What the user reads on a spoke tension meter. Datum: the end face of the steel spacer that it sits on.

- Seat: a ring 5 mm outside and 3.2 mm inside, 160 mm from the lever's pivot.
- An M3 screw comes through the seat and projects 3.4 mm. It must hold this part with about 1,700 N.
- Scale: on a plate 2.1 mm behind the datum. Its ticks are 0.6 mm wide, about 1.9 mm apart, and begin 5.5 mm outward from the screw's axis.
- The user sets zero by easing the screw and turning this part a little.
- Other parts of the tool stand 6.9 mm in front of the datum; stay below them.
- Handled often. 4,000 a year.

With the screw coming from behind, the pointer can be its own nut, and no separate fastener covers the scale. It is an aluminium triangle, 4 mm thick and tapped M3. The screw engages 3.4 mm of thread, over one diameter, and ends 0.6 mm below the front face.

The corners lie on a 7.2 mm radius. One is kept sharp, with a 0.2 mm radius, to point at ticks 0.6 mm wide. Its tip reaches 7.0 mm from the screw and so covers the first 1.5 mm of the ticks. The other two corners are rounded to 1 mm for the fingers. Turning the triangle by 10° moves its tip 1.2 mm, enough to set zero.

The seat presses on 11.6 mm², about 147 MPa, which 6061-T6 carries. Threadlocker keeps the setting.

The triangle is laser cut, tapped and tumbled.

CAD program (CadQuery, mm):

```python
"""Pointer."""

import cadquery as cq

EDGE = 0.3  # depth of the countersink at the front of the tapped hole
POINTER_R, POINTER_TIP, POINTER_CORNER, POINTER_THREAD = 7.2, 0.2, 1, 3
POINTER_T = 4

pointer = (
    cq.Workplane("XY")
    .polygon(3, 2 * POINTER_R)
    .extrude(POINTER_T)
    .edges("|Z and <X")
    .fillet(POINTER_CORNER)
    .edges("|Z and >X")
    .fillet(POINTER_TIP)
    .faces(">Z")
    .workplane(origin=(0, 0, POINTER_T))
    .cskHole(POINTER_THREAD, POINTER_THREAD + 2 * EDGE, 90)
)

result = pointer
```
